Moving table of a small focusing stage; cameras are swapped on it weekly. Datum: top centre, x toward the motor, depths from the top, mm.

- Camera: M4 on a 70 square and at x 0, ±25, y ±25; 4 mm dowels at (-17.5, -35) and (17.5, 35).
- Two rails 75 x 8.3 x 8, tops at depth 8, backs at y ±35.2. M3 screws from below at x 0, ±25, y ±31.7 reach 5 up. The +y rail must be adjustable inward to remove play.
- Nut carrier against depth 5.5: M3 threads at (6.5, ±5), 3 mm dowels 2.5 proud at (13.5, ±8).
- Fixed parts below: a drive housing 33.5 wide up to depth 6, two mating rails up to depth 8 from y ±17.2 to ±25.5, ledges at depth 25.
- Later switch flag: M3 at x 7 and 18, depth 4.5, side y -40.
- Loads: 5 kg, 200 N push, 150 N thrust.
- Outline within 90 x 90. Yearly need: 300.

Weekly camera changes would wear threads in aluminium, so the ten M4 holes take stainless wire inserts. The body is 6061-T6, milled and anodised, 80 mm square.

Both rail seats are cut in one set-up with the nut carrier's dowel holes. Side walls reach down 19 mm. One bears on its rail's back; the other stands 0.7 mm clear of its rail and holds three M3 set screws that push it inward.

The web between the rails reaches down to 5.5 mm, which clears the housing by 0.5 mm and the fixed rails by 2.5 mm. The corner inserts lie above the rail seats, where only 8 mm is available, so their holes are blind and flat-bottomed at 6.8 mm and leave 1.2 mm.

The middle 37 mm of the top is relieved by 0.3 mm, so a camera plate sits on the two outer bands and cannot rock on a high centre. The nut carrier's screw heads sink below that relief.

The model, in CadQuery:

```python
"""Carriage."""

from math import radians, tan
import cadquery as cq

LEAD_IN = 0.3
THREAD_LEAD_IN = 0.2
DRILL_POINT = 140
COARSE_PITCH = {3: 0.5, 4: 0.7}

SIDE = 80
STAGE_HEIGHT = 35
CORNER_BREAK = 0.5
BOLT_SQUARE = 70
CORNERS = [(i * BOLT_SQUARE / 2, k * BOLT_SQUARE / 2) for i, k in ((-1, -1), (1, -1), (1, 1), (-1, 1))]
RAIL_HEIGHT = 8
RAIL_HOLE_PITCH, RAIL_HOLE_FROM_BACK = 25, 3.5
RAIL_HOLE_XS = (-RAIL_HOLE_PITCH, 0, RAIL_HOLE_PITCH)
WAY_WIDTH, WAY_Y, WAY_Z = 18, 26.2, 23
OUTER_BACK = WAY_Y + WAY_WIDTH / 2
WALL_DEPTH, WEB_DEPTH = 19, 5.5
SEAT_DEPTH = STAGE_HEIGHT - WAY_Z - RAIL_HEIGHT / 2
WEB_HALF = 27.6
PRELOAD_GAP = 0.7
RELIEF_WIDTH, RELIEF_DEPTH = 37, 0.3
GRID_PITCH = 25
GRID_PLACES = [(i * GRID_PITCH, k * GRID_PITCH) for k in (-1, 1) for i in (-1, 0, 1)]
INSERT_OUTSIDE = 4.9
PAYLOAD_DOWELS = [(k * BOLT_SQUARE / 4, k * BOLT_SQUARE / 2) for k in (-1, 1)]
OUTER_RAIL_SCREWS = [(x, k * (OUTER_BACK - RAIL_HOLE_FROM_BACK)) for k in (-1, 1) for x in RAIL_HOLE_XS]
BLOCK_X, BLOCK_SCREW_Y = 6.5, 5
BLOCK_SCREWS = [(BLOCK_X, k * BLOCK_SCREW_Y) for k in (-1, 1)]
BLOCK_DOWELS, BLOCK_DOWEL_PROUD = [(k * 8, BLOCK_X + 7) for k in (-1, 1)], 2.5  # (y, x), as seen from below
FLAG_XS, FLAG_DEPTH = (7, 18), 4.5
DOWEL_D = 3
SLIP_FIT = 0.03


def cone(d, angle=DRILL_POINT):
    """The length of a drill's point."""
    return d / 2 / tan(radians(angle / 2))


def turned(outline):
    """A solid about Z from its (radius, z) outline."""
    return cq.Workplane("XZ").polyline(outline).close().revolve(360, (0, 0, 0), (0, 1, 0)).val()


def through(d, depth, lead_in=THREAD_LEAD_IN):
    """What a through hole takes away: its mouth is at z = 0, and it runs down."""
    r = d / 2
    return turned([(0, 0), (r + lead_in, 0), (r, -lead_in), (r, -depth), (0, -depth)])


def blind(d, depth, drill, drilled, lead_in, point=DRILL_POINT):
    """What a blind hole takes away: d holds to depth, its drill goes on to drilled."""
    r = d / 2
    return turned([
        (0, 0), (r + lead_in, 0), (r, -lead_in), (r, -depth),
        (drill / 2, -depth), (drill / 2, -drilled), (0, -drilled - cone(drill, point)),
    ])


def tapped(d, depth, pitch):
    return blind(d, depth, round(d - pitch, 2), depth + 2 * pitch, THREAD_LEAD_IN)


def reamed(d, depth):
    return blind(d, depth, round(d - 0.2, 1), depth + 0.6, LEAD_IN)


def holes(cavity, places, plane="XY", origin=(0, 0, 0)):
    """A pattern of holes whose mouths lie at these points of a plane that looks outward."""
    return (
        cq.Workplane(plane, origin=origin)
        .pushPoints(places)
        .eachpoint(lambda loc: cavity.moved(loc), useLocalCoordinates=True)
    )


# flat-bottomed, as the rail's seat lies under it
INSERT_BLIND = blind(INSERT_OUTSIDE, 5.7, INSERT_OUTSIDE - COARSE_PITCH[4], 6.8, THREAD_LEAD_IN, point=180)
INSERT_THROUGH = through(INSERT_OUTSIDE, WEB_DEPTH)
OUTER_RAIL_THREAD = through(3, SEAT_DEPTH)
PAYLOAD_DOWEL_HOLE = reamed(4, 5)
BLOCK_DOWEL_HOLE = reamed(DOWEL_D + SLIP_FIT, BLOCK_DOWEL_PROUD + 0.5)
SWITCH_HOLE = tapped(3, 4, COARSE_PITCH[3])
PRELOAD_HOLE = through(3, SIDE / 2 - OUTER_BACK - PRELOAD_GAP)
BLOCK_SCREW_DEPTH = WEB_DEPTH - RELIEF_DEPTH
BLOCK_SCREW_HOLE = turned([(0, 0), (3, 0), (3, -3.2), (1.7, -3.2), (1.7, -BLOCK_SCREW_DEPTH), (0, -BLOCK_SCREW_DEPTH)])

far = OUTER_BACK + PRELOAD_GAP
channel = (
    cq.Workplane("YZ")
    .polyline([
        (-OUTER_BACK, -WALL_DEPTH), (far, -WALL_DEPTH), (far, -SEAT_DEPTH), (WEB_HALF, -SEAT_DEPTH), (WEB_HALF, -WEB_DEPTH),
        (-WEB_HALF, -WEB_DEPTH), (-WEB_HALF, -SEAT_DEPTH), (-OUTER_BACK, -SEAT_DEPTH),
    ])
    .close()
    .extrude(SIDE / 2, both=True)
)
relief = cq.Workplane("XY").box(SIDE, RELIEF_WIDTH, 2 * RELIEF_DEPTH)

carriage = (
    cq.Workplane("XY")
    .rect(SIDE, SIDE)
    .extrude(-WALL_DEPTH)
    .edges("|Z")
    .chamfer(CORNER_BREAK)
    .faces(">Z")
    .edges()
    .chamfer(CORNER_BREAK)
    .cut(channel)
    .cut(relief)
    .cut(holes(INSERT_BLIND, CORNERS))
    .cut(holes(INSERT_THROUGH, GRID_PLACES))
    .cut(holes(OUTER_RAIL_THREAD, OUTER_RAIL_SCREWS))
    .cut(holes(PAYLOAD_DOWEL_HOLE, PAYLOAD_DOWELS))
    .cut(holes(BLOCK_SCREW_HOLE, BLOCK_SCREWS, origin=(0, 0, -RELIEF_DEPTH)))
    .cut(holes(BLOCK_DOWEL_HOLE, BLOCK_DOWELS, "YX", (0, 0, -WEB_DEPTH)))
    .cut(holes(SWITCH_HOLE, [(x, 0) for x in FLAG_XS], "XZ", (0, -SIDE / 2, -FLAG_DEPTH)))
    .cut(holes(PRELOAD_HOLE, [(0, x) for x in RAIL_HOLE_XS], "ZX", (0, SIDE / 2, WAY_Z - STAGE_HEIGHT)))
)

result = carriage
```
